Frame of a 12 mm tape feeder; it carries every other part. Datum (mm): bank face y=0, nose x=0, sprocket-side face z=0.
- Track: z −4 to −16.5, floor y=57, lips 0.8; pocket room 6.5 deep, 8.4 wide, centred z=−11.5.
- 6 mm pivots: (26.5,38), (286,90).
- 4 mm pivots: (125,45), (108,38), (6.6,6), (21,14), (291,19), (194,95).
- 3 mm pins: (267,−8), (165,66), (179,84), (270,34), (125,22), (107,31.9), (235.8,43.8), (245,38), (65,17).
- M3: (88,44), (51,38), (196,49), (217,49), (298,82), (292,38), (298,−6); underneath x=244, 254.
- M2: (15,46), (18.5,51.5).
- Bank pins: x=47, 132, z=−11.5.
- Air, 0.5 MPa: from x=145, z=−10 to a hose barb at (168,−3).
- Clamp hook, 2 mm thick, passes at z=−11.5. Its pin at (6.6,6) is 6 mm below the hook and 4 mm above; an M3 set screw from the nose, at y=6, z=−7.5, holds it.
- Pinch spring, 5.5 mm outside, bears on the rear end x=304 at y=45, z=−7.25.
- Loads: clamp 130 N at x=37; reel 15 N at x=590.
- At most 25 thick. 3,000 a year.

This many bosses at different levels, 3,000 times a year, calls for a die casting in A380.

- It parts at z=−4, the underside of the rear web, with 2° draft. The web is 4 mm thick.
- The linkage pocket is sunk to z=−15.7, which leaves a 3.3 mm wall to the film-side face.
- A side core forms the pocket room under the tape, with 0.8 mm left for machining. Saw cutters then finish the track, because drafted walls could not guide tape in a 12.5 mm width.
- The bank pads are milled and the pivots reamed, so pick height and linkage do not depend on the casting.
- A 2 mm drilled passage joins the air inlet to the barb port inside the base. A dovetail seat keeps the inlet's O-ring in when the feeder is lifted off. The axis of the passage and its M5 port runs only 0.5 mm under the keel's front corner at (233,−33), 71 mm out from the port, where a drill or tap would hit it. So a round-bottomed groove 7 mm wide and 3 mm deep is first milled across that corner along the axis, for tools with 6 mm shanks that reach 100 mm out of the port. It leaves 2.6 mm of wall to the linkage pocket.
- A 2.4 mm slit lets the hook through.
- Two ribs, 12.8 mm high, stiffen the web that carries the reel's load.

CAD program (build123d, mm):

```python
"""Body."""

from math import radians, tan
from build123d import *

STRIP, PLATE = 1.5, 2                    # links and levers; clamp parts
DRAFT = 2
O = Vector(0, 0)


def polar(radius, angle, about=O):
    return about + Vector(radius, 0).rotate(Axis.Z, angle)


def swung(point, pivot, angle):
    return pivot + (point - pivot).rotate(Axis.Z, angle)


WEB, FLOOR, BACK = -4, -15.7, -19        # underside of the rear web; floor of the linkage pocket; film-side face
RAIL_TOP, NOSE_TOP, BAR_BACK, RIB_BACK, NOSE_BACK = -2.1, -6.3, -10, -16.8, -21.3
TROUGH = -7.5                            # under the return spring
SLIT_CENTRE, SLIT_SAW, SLIT_Z, SLIT_WIDTH = Vector(7, -13), 50, -12.7, 2.4   # for the clamp hook
KEEL, REAR, RAIL_Y, BAR_Y = -33, 304, 48.5, (45.7, 52.5)
BODY_PADS = ((34, 153, 0), (225, 280, KEEL))           # from x, to x, y: the base and the stripper's seat
LOCATORS, LOCATOR_Z = (47, 132), -11.5   # pins for the machine's feeder bank
PLATE_SCREWS = (Vector(298, 82), Vector(292, 38), Vector(298, -6))
STRIPPER_SCREWS, STRIPPER_Z = (244, 254), -13.5
NOSE_TAPS = ((6, -7.5), (14, -15))       # y and level: set screw of the hook pin, a hole that is left empty
TRACK_Y, TRACK_WIDTH, LIP = 57, 12.5, 0.8
POCKET_Z, POCKET_WIDTH, POCKET_DEPTH = -11.5, 8.4, 6.5
TRACK_END = 141
TRACK_SAW = 32
TRACK_CUTS = ((12, TRACK_Y + LIP, BACK, WEB - BACK), (44, TRACK_Y + LIP, WEB, 3), (12, TRACK_Y, WEB - TRACK_WIDTH, TRACK_WIDTH),
              (44, TRACK_Y - POCKET_DEPTH, POCKET_Z - POCKET_WIDTH / 2, POCKET_WIDTH))   # from x, y, level, width: lips, ledges, pocket room
SPROCKET = Vector(26.5, 38)
SHAFT_SEAT = -11
PAWL_Z = -4.8
LEVER_Z = -3.1
PAWL_TAIL = polar(25.8, -58, SPROCKET)
STOP_PIVOT, STOP_TAIL = Vector(51, 38), Vector(53, 30)
LEVER = Vector(125, 45)
BLOCK_SCREWS = (Vector(196, 49), Vector(217, 49))
INLET_X = 145
AIR_PORT = Vector(168.5, -3.5)
AIR_ANGLE = -25
HOSE_Z = -10
INLET_BORES = ((6.5, 1.15), (2.5, 8))                  # diameter, depth: mouth of the O-ring's seat, inlet
DOVETAIL = 60                                          # the seat's undercut keeps the 7 mm ring in
DOVETAIL_D = INLET_BORES[0][0] + 2 * INLET_BORES[0][1] / tan(radians(DOVETAIL))
PORT_BORES = ((5, 4.8), (2, 25.5), (4.2, 6.4))         # diameter, depth: M5, passage, tapping hole
BARB_SEAT = polar(-0.7, AIR_ANGLE, AIR_PORT)
HOSE_START = polar(3, AIR_ANGLE, BARB_SEAT)
SEAT_CUT = [polar(reach, AIR_ANGLE + 90, HOSE_START) for reach in (-17, 3.7)]   # ends of the flat for the barb, 6 wide
GROOVE_D, GROOVE_START, GROOVE_LENGTH = 7, 50, 30      # across the keel's corner, out from the barb's seat: lets 6 mm shanks reach the port
GUIDE_PIVOT = Vector(88, 44)
GUIDE_LIFT = 12
LOCK_PIVOT, LOCK_ARM, LOCK_TURN, GUIDE_TAIL = Vector(108, 38), 30, 40, 50
CHUTE_SCREWS = (Vector(15, 46), Vector(18.5, 51.5))
PEEL = Vector(267, -8)
PEEL_TAIL = polar(18, 185, PEEL)
PINCH_PIVOT, PINCH_SPRING_Y, ARM_Z = Vector(291, 19), 45, -8
IDLERS = ((Vector(165, 66), -5.3), (Vector(179, 84), -5.3), (Vector(270, 34), -9))   # place and seat level: two in line with the tape, the third with the nip
NOSE_PIVOT = Vector(21, 14)
HOOK_PIVOT = Vector(7, 6)
ARM_PIVOT = Vector(194, 95)
HANDLE_PIVOT = Vector(286, 90)
HOOK_Z = -12.5
CLAMP_ARM_Z = -23.4
HANDLE_Z, HANDLE_T = -10.6, 8
HANDLE_STOP = Vector(-18, -9.55)
HANDLE_STOP_D = 7.5
ECCENTRIC = 0.4
HOOK_AXIS = HOOK_PIVOT - (ECCENTRIC, 0)
RETURN_SPRING = (0.7, 5, 82, 65, 86)
PAWL_SPRING = (0.4, 4, 80, 39, 55)
PEEL_SPRING = (0.5, 4.5, 60, 37.5, 56)
CLAMP_EYE, SPARE_POST, POST_SEAT = Vector(150, 17), Vector(245, 38), -5   # the spare post gives a lighter film pull
RETURN_SEAT = -10.3                      # its post stands under the manual lever
RETURN_POST, PAWL_POST = polar(RETURN_SPRING[4] - 1, 4, PAWL_TAIL), polar(PAWL_SPRING[4] - 1, 2, STOP_TAIL)
PEEL_POST, CLAMP_POST = polar(PEEL_SPRING[4] - 1, 104, PEEL_TAIL), polar(RETURN_SPRING[4] - 1, 180, CLAMP_EYE)


def outline(*corners, about=O):
    """A polygon of (x, y), (x, y, radius) or (point, radius) corners, with its origin at about."""
    corners = [(c[0].X, c[0].Y, c[1]) if isinstance(c, tuple) and isinstance(c[0], Vector) else (*c, 0)[:3] for c in corners]
    corners = [(Vector(x, y) - about, radius) for x, y, radius in corners]
    with BuildSketch() as sketch:
        Polygon(*[point for point, _ in corners], align=None)
        for point, radius in corners:
            if radius:
                fillet(sketch.vertices().sort_by_distance(point)[0], radius)
    return sketch.sketch


def drill(diameter, *points, about=O):
    """Through holes along z."""
    with Locations(*[Vector(point) - about for point in points]):
        Hole(diameter / 2)


def bore(diameter, depth, start, way):
    """A blind hole from start along way."""
    with Locations(Plane(origin=start, z_dir=way)):
        Cylinder(diameter / 2, depth, align=(Align.CENTER, Align.CENTER, Align.MIN), mode=Mode.SUBTRACT)


def drafted(sketch, start, end, angle=DRAFT):
    """A cast or moulded feature that narrows from one level to another."""
    with BuildPart() as feature:
        extrude(Pos(0, 0, start) * sketch, end - start)
        draft(feature.faces().filter_by(Axis.Z, reverse=True), Plane.XY.offset(start), angle if end > start else -angle)
    return feature.part


def disc(diameter, place=O):
    return Pos(place) * Face(Wire.make_circle(diameter / 2))


PIPS = (LOCK_PIVOT + (-4.5, 7), swung(LOCK_PIVOT + (14, -4.5), LOCK_PIVOT, LOCK_ARM - LOCK_TURN),
        swung(Vector(98.5, GUIDE_TAIL - 1.5), GUIDE_PIVOT, -GUIDE_LIFT))
NOSE_PAD = Vector(6.5, 36)               # keeps the loaded nose plate from tipping on its pivot
BOSSES = ((SPROCKET, 12.5, FLOOR, SHAFT_SEAT), (STOP_PIVOT, 7.2, FLOOR, PAWL_Z - 0.1), (LEVER, 9, FLOOR, LEVER_Z - 0.1),
          (RETURN_POST, 7, FLOOR, RETURN_SEAT), (PAWL_POST, 7, FLOOR, NOSE_TOP), (LOCK_PIVOT, 9, FLOOR, -13), (CLAMP_POST, 8, FLOOR, -14),
          (NOSE_PIVOT, 6.8, BACK, NOSE_BACK), (HOOK_AXIS, 9.5, BACK, -21), (PEEL, 25, 0, 0.6), (ARM_PIVOT, 11, 0, 0.6), (IDLERS[2][0], 15, 0, 0.4),
          (PEEL, 8, WEB, ARM_Z + 2), (PINCH_PIVOT, 10, WEB, ARM_Z + STRIP + 0.1), (PEEL_POST, 7, WEB, POST_SEAT), (SPARE_POST, 7, WEB, POST_SEAT),
          (ARM_PIVOT, 9.5, WEB, CLAMP_ARM_Z + PLATE + 0.1), (NOSE_PAD, 5, BACK, NOSE_BACK),
          (HANDLE_PIVOT, 12, WEB, HANDLE_Z + HANDLE_T / 2 + 0.1), (HANDLE_PIVOT + HANDLE_STOP, HANDLE_STOP_D, WEB, -13),
          *[(place, 8, WEB, seat) for place, seat in IDLERS], *[(place, 3, BACK, BACK - STRIP) for place in PIPS])
CORED = (*[(polar(5, angle, PEEL), 2.5, 0.6, -0.4) for angle in (20, 200)], (polar(7, 110, PEEL), 3, 0.6, -0.4), (IDLERS[2][0], 7, 0.4, -2),   # dimples in the web's bosses
         (Vector(6, 15), 6, BACK, -9), (HOOK_AXIS, 3.6, -21, -9), (Vector(144, 5.5), 5, BACK, -13), (Vector(151, 4.3), 5, BACK, -13),
         (Vector(161.5, -7), 4.5, BACK, -13), (Vector(163, 0.7), 7.5, BACK, -14.4), (ARM_PIVOT, 3.5, CLAMP_ARM_Z + PLATE + 0.1, -11.5), (ARM_PIVOT, 3.5, 0.6, WEB), (LEVER, 3.4, BACK, -11))   # thick places
BODY_REAMED = {3: (PEEL, RETURN_POST, PAWL_POST, PEEL_POST, SPARE_POST, CLAMP_POST, *[place for place, _ in IDLERS]),
               4: (LEVER, LOCK_PIVOT, HOOK_AXIS, NOSE_PIVOT, PINCH_PIVOT, ARM_PIVOT), 6: (SPROCKET, HANDLE_PIVOT)}
BODY_TAPPED = {2: CHUTE_SCREWS, 3: (GUIDE_PIVOT, *PLATE_SCREWS, *BLOCK_SCREWS)}


def body_pockets():
    """What the cover die sinks below the parting plane: the linkage pocket, and the steps over the nose and the air passage."""
    with BuildPart() as pockets:
        add(drafted(outline((5.3, 39, 8), (5.3, 17, 9), (38, 17, 2), (40, 7, 2), (54, 7, 2), (63, 13.5, 3), (111, 14.7, 3), (122, 7, 3), (139, 7, 2), (141, 10.5, 2), (148, 10.5, 3),
                            (160, 4.5, 5), (171, 7, 3), (195, -4.3, 2), (190, -16, 2), (206, -20, 2), (213, -13.5, 2), (231, -27, 2), (231, 2, 2), (214, 19, 2), (152, 19, 2),
                            (152, 45.7, 2), (147, 45.7, 2), (147, 64, 2), (112, 64, 2), (112, RAIL_Y, 2), (48, RAIL_Y, 2), (48, 64, 2), (13, 64, 2), (13, 53.8, 3), (7.9, 47.2, 4)), WEB, FLOOR))
        add(drafted(outline((-4, 12.5), (13.5, 12.5, 5), (13.5, -4), (58, -4), (58, 20), (20, 40), (-4, 40)), WEB, NOSE_TOP))
        add(drafted(outline((17, 11.2, 1), (44, 11.2, 1), (44, 20, 1), (17, 20, 1)), WEB, TROUGH))
        add(drafted(outline((125, 4.8, 1), (160, 4.8, 1), (173, 6.2, 1), (173, 13, 1), (125, 13, 1)), WEB, HOSE_Z + 3))
        add(drafted(outline((161.4, -10, 1), (175, -10, 1), (175, 0, 0.5), (171, 2, 1), (161.4, 0, 1)), WEB, HOSE_Z + 3.7))
    return pockets.part


def track_core(stock=0.8):
    """The side core that casts the pocket room in the rail, with stock for the saw"""
    floor, half = TRACK_Y - POCKET_DEPTH + stock, POCKET_WIDTH / 2 - stock
    with BuildPart() as core:
        extrude(Pos(46, floor, POCKET_Z) * Plane.YZ.location * outline((0, -half), (80, -half - 3), (80, half + 3), (0, half)), 68)
    return core.part


def body_casting(stock=0.8):
    """Parted at the underside of the web."""
    lip, keel = TRACK_Y + LIP + stock, KEEL - stock
    base = ((65, 11.5, 3), (110, 11.5, 3), (122, -stock, 2), (136.5, -stock, 1), (138.5, 1.3, 1), (140.5, -stock, 1), (150, -stock, 1), (152, 0.6, 1), (156.5, 0.1, 1.5),
            (157.5, -15, 1.5), (polar(12, AIR_ANGLE - 90, AIR_PORT), 1.5))
    with BuildPart() as casting:
        add(drafted(outline((0, 0, 4), (12.5, 0, 4), (13.5, 10, 4), (34, 10, 2), (36, -stock, 1.5), (40.5, -stock, 1), (42, 1, 1), (43.5, -stock, 1), (55, -stock, 2), *base,
                            (polar(7, AIR_ANGLE + 90, AIR_PORT), 1), (192, -7, 5), (211, -17, 5), (234, keel, 4), (259, keel, 1.5), (259, -29.5, 1.5), (251, -27, 3), (235, -27, 2), (235, 6, 2), (230, 16, 2), (230, BAR_Y[1], 1.5),
                            (226, BAR_Y[1], 1.5), (226, 7.5, 2), (196, 7.5, 3), (180, 17, 3), (150, 17, 3), (150, BAR_Y[0], 1), (155, BAR_Y[0], 1.5), (155, BAR_Y[1], 1.5),
                            (146, BAR_Y[1], 3), (140, lip, 2), (19, lip, 3), (15.5, 55.5, 1), (10.5, 47.5, 1), (7.3, 49.2, 1), (2.5, 45.4, 3), (2.5, 34, 3), (0, 29, 3)), WEB, BACK))
        add([body_pockets(), track_core(stock)], mode=Mode.SUBTRACT)
        horn = outline((2.6, 41, 1), (5.6, 41, 1), (7.5, 47.5, 4), (12.5, 54, 3), (12.5, 61, 5), (-2.5, 63, 1), (-2.5, 59.5, 1), (5, 56.5, 2), (2.6, 48, 3))
        rail = outline((48, RAIL_Y, 2), (112, RAIL_Y, 2), (112, lip), (48, lip))
        base_wall = outline((62.5, 8.5), *base, (polar(8, AIR_ANGLE - 90, AIR_PORT), 1), (161, -10.5, 1), (161, 0.5, 1.5), (polar(7, AIR_ANGLE + 90, AIR_PORT), 0),
                            (192, -7, 1), (193, -3.5, 1), (173, 5.7, 3), (160, 4.3, 5), (124, 4, 3), (111, 14.7, 3), (63, 13.5, 3), (60, 11.3))
        web = outline((159, BAR_Y[0], 2), (226, BAR_Y[0], 1), (226, 18.5, 1), (283, 18.5, 4), (283, 5.5, 4), (231, 5.5, 1), (231, -27, 2), (213, -13.5, 1), (211, -17, 1),
                      (234, keel, 4), (269, keel, 4), (288, -17, 4), (REAR, -12, 3), (REAR, 96, 3), (204, 100, 10), (186, 104, 7), (163, 73, 3),
                      (174, 62, 4), (174, BAR_Y[1], 3), (159, BAR_Y[1], 2))
        idler_lug = outline((159.5, 60.5, 5), (176, 60.5, 1), (176, 76, 1), (159.5, 72, 5))
        bar = outline((150, BAR_Y[0], 1), (229, BAR_Y[0], 1), (229, BAR_Y[1], 1), (150, BAR_Y[1], 1))
        lower_rib = outline((227, 49, 1.7), (REAR - 4, 49, 3), (REAR - 4, 28, 1.7), (REAR, 28, 1.7), (REAR, BAR_Y[1], 4), (227, BAR_Y[1], 1.7))
        upper_rib = outline((206, 64, 1.7), (300, 64, 9), (300, 77, 1.7), (296.5, 77, 1.7), (296.5, 67.5, 5.5), (206, 67.5, 1.7))
        for sketch, level in ((horn, -1), (rail, RAIL_TOP), (base_wall, 0), (web, 0), (idler_lug, -1.3), (bar, BAR_BACK)):
            add(drafted(sketch, WEB, level))
        add(Pos(GUIDE_PIVOT) * drafted(outline((-4, -4, 3.9), (4, -4, 3.9), (4, 6.5), (-4, 6.5)), FLOOR, RAIL_TOP))   # runs into the rail
        for rib in (drafted(lower_rib, WEB, RIB_BACK), drafted(upper_rib, WEB, RIB_BACK)):
            add(rib.fillet(1, rib.edges().group_by(Axis.Z)[0]))
        add(drafted(outline((188, 47, 1), (220, 47, 1), (220, 52, 1), (188, 52, 1)), 0, -1.5), mode=Mode.SUBTRACT)
        add([drafted(disc(diameter, place), root, face) for place, diameter, root, face in BOSSES])
        add([drafted(disc(diameter, place), mouth, floor, 3) for place, diameter, mouth, floor in CORED], mode=Mode.SUBTRACT)
    return casting.part


with BuildPart() as body:
    add(body_casting())
    for first, last, y in BODY_PADS:
        extrude(outline((first, y), (last, y), (last, y - 5), (first, y - 5)), 30, both=True, mode=Mode.SUBTRACT)
    for first, y, level, width in TRACK_CUTS:
        last, top = TRACK_END + TRACK_SAW / 2, y + TRACK_SAW
        extrude(Pos(0, 0, level) * outline((first, y), (last, y, TRACK_SAW / 2), (last, top), (first, top)), width, mode=Mode.SUBTRACT)
    with BuildSketch():
        SlotCenterPoint((SEAT_CUT[0] + SEAT_CUT[1]) / 2, SEAT_CUT[1], 6)
    extrude(amount=30, both=True, mode=Mode.SUBTRACT)
    bore(SLIT_SAW, SLIT_WIDTH, (SLIT_CENTRE.X, SLIT_CENTRE.Y, SLIT_Z), (0, 0, 1))
    for diameter, places in (*BODY_REAMED.items(), *BODY_TAPPED.items()):
        drill(diameter, *places)
    bore(6, 10, HOOK_AXIS + (0, 0, HOOK_Z), (0, 0, -1))
    bore(3, 8, (STOP_PIVOT.X, STOP_PIVOT.Y, PAWL_Z - 0.1), (0, 0, -1))
    for x in LOCATORS:
        bore(4, 9, (x, 0, LOCATOR_Z), (0, 1, 0))
    for x in STRIPPER_SCREWS:
        bore(3, 8, (x, KEEL, STRIPPER_Z), (0, 1, 0))
    for y, z in NOSE_TAPS:
        bore(3, 6.5, (0, y, z), (1, 0, 0))
    bore(6, 1.5, (REAR, PINCH_SPRING_Y, ARM_Z + STRIP / 2), (-1, 0, 0))   # seat of the pinch spring
    for diameter, depth in INLET_BORES:
        bore(diameter, depth, (INLET_X, 0, HOSE_Z), (0, 1, 0))
    with Locations(Plane((INLET_X, 0, HOSE_Z), z_dir=(0, 1, 0))):
        mouth, depth = INLET_BORES[0]
        Cone(mouth / 2, DOVETAIL_D / 2, depth, align=(Align.CENTER, Align.CENTER, Align.MIN), mode=Mode.SUBTRACT)
    for diameter, depth in PORT_BORES:
        bore(diameter, depth, BARB_SEAT + (0, 0, HOSE_Z), polar(-1, AIR_ANGLE))
    bore(GROOVE_D, GROOVE_LENGTH, polar(GROOVE_START, AIR_ANGLE, BARB_SEAT) + (0, 0, HOSE_Z), polar(1, AIR_ANGLE))   # milled before the port is drilled

result = body.part
```
